On a toy car's hood sits a black air scoop, purely for looks. Its datum is the front one of its two screws, where it comes through the hood's top face. The second screw is 6 mm behind on the middle line. Both are 2.6 x 8 tapping screws driven from below, and 5.4 mm of each stands above the face. The face is level from the datum backward and falls away forward at 10.6°. The raised strip that the scoop may cover is 24 mm wide, runs 33 mm forward and ends 14 mm behind the datum. Fingers will pull at the scoop. 50,000 are needed each year.

The scoop must close tightly on a face with a kink in it, so its underside is cut to the hood's own shape, level at the back and sloping in front. That contact, with two screws, stops it rocking or turning.

It is a hollow ABS moulding, 32 mm long and 6.9 mm high above the level part of the hood. The roof is 1.6 mm thick. A solid block would sink as it cooled, so only two bosses, 5.3 mm across at the foot, are left standing inside. Their pilot holes run on past the screws' tips and stop 0.9 mm under the top face, which therefore stays closed. The hollow runs forward into the nose on both sides of the mouth, and leaves walls of 1.6 to 1.8 mm there. If it ended behind the mouth, the nose would be solid for 6 mm behind its tip. Beside the mouth it would be over 3 mm thick, twice the roof, and might sink there.

The mouth is a notch about 6.6 mm wide in the sloping front, open upward, so it forms in the direction in which the mould opens. The sides lean inward to the top for the same reason. The tool needs no side cores.

CAD program (OpenSCAD, mm):

```openscad
// Scoop. Forward is -x and up is +z; the brief's datum lies at (-88, 0, 155.5).

$fn = 96;

DRAFT = 2;
RIB_DRAFT = 0.6;
PILOT_D = 2.1;
SCREW_D = 2.6;
SCREW_L = 8;
SLIM_BOSS_D = 2 * SCREW_D;
SIDES = [-1, 1];
UP = 0;
DOWN = 180;
HOOD_BASE = [-133, 140.6];
HOOD_RISE = 0.135;
HOOD_TOP = 155;
HOOD_RIDGE = [[-134.5, 0, 146.3], [-132, 31.5, 146.2], [-88, 35.5, HOOD_TOP], [-69, 38, HOOD_TOP], [-66, 38.6, 153.6]];
HOOD_RIM = [[-142, 0], [-139, 30], [-134, 36.5], [-88, 40.5], [-65.5, 41]];
HOOD_PANEL = [[-136, 15.8], [-126, 15.6], [-121, 11.8], [-92, 13], [-74, 12.6]];
SCOOP_SCREWS = [-88, -82];
SCOOP_SEAT = 152.9;

// An outline from its half at +y.
function both_sides(half) =
    concat(half, [for (i = [len(half) - 1 : -1 : 0]) [half[i].x, -half[i].y]]);

function hood_base(x) = HOOD_BASE[1] + HOOD_RISE * (x - HOOD_BASE[0]);

// A faceted solid from its corners at +y and their mirror images.
module crystal(half) {
    points = [for (p = half, side = SIDES) [p.x, side * p.y, p.z]];
    hull()
        polyhedron(points, [for (i = [0 : len(points) - 3]) [i, i + 1, i + 2]]);
}

// A rectangular pocket from x0 to x1 and -y to y, down from z and narrowing by draft.
module pocket(z, x0, x1, y, depth, draft = DRAFT) {
    by = depth * tan(draft);
    crystal([
        [x0, y, z], [x1, y, z],
        [x0 + by, y - by, z - depth], [x1 - by, y - by, z - depth]
    ]);
}

// A round boss from its root; d holds at its tip.
module boss(at, way, d, length, draft = RIB_DRAFT) {
    translate(at)
        rotate([way, 0, 0])
            cylinder(h = length, r1 = d / 2 + length * tan(draft), r2 = d / 2);
}

module hood_body() {
    crystal(concat(HOOD_RIDGE, [for (p = HOOD_RIM) [p.x, p.y, hood_base(p.x)]]));
}

// The hood's raised middle, on which the scoop sits.
module hood_panel() {
    intersection() {
        translate([0, 0, 0.5])
            hood_body();
        translate([0, 0, HOOD_BASE[1] + 3])
            linear_extrude(height = 15)
                polygon(both_sides(HOOD_PANEL));
    }
}

module room() {
    difference() {
        crystal([[-108.2, 8, 149], [-106.7, 6.1, 153.2], [-88.6, 6.6, 160.8], [-79.8, 7.6, 160.8], [-77.6, 9.9, 149], [-90, 10, 149]]);
        pocket(163, -112, -102.8, 5.2, 14);  // leaves a wall of 1.6 round the mouth
        for (x = SCOOP_SCREWS)
            boss([x, 0, 163], DOWN, SLIM_BOSS_D, 14);
    }
}

difference() {
    crystal([[-110, 9.6, 149], [-108, 7, 154.4], [-89, 8, 162.4], [-78.5, 9, 162.4], [-76, 11.6, 149], [-90, 11.8, 149]]);
    room();
    pocket(163, -112, -104.4, 3.6, 10);
    for (x = SCOOP_SCREWS)
        boss([x, 0, SCOOP_SEAT], UP, PILOT_D - 0.15, SCREW_L + 0.6);
    hood_body();
    hood_panel();
}
```
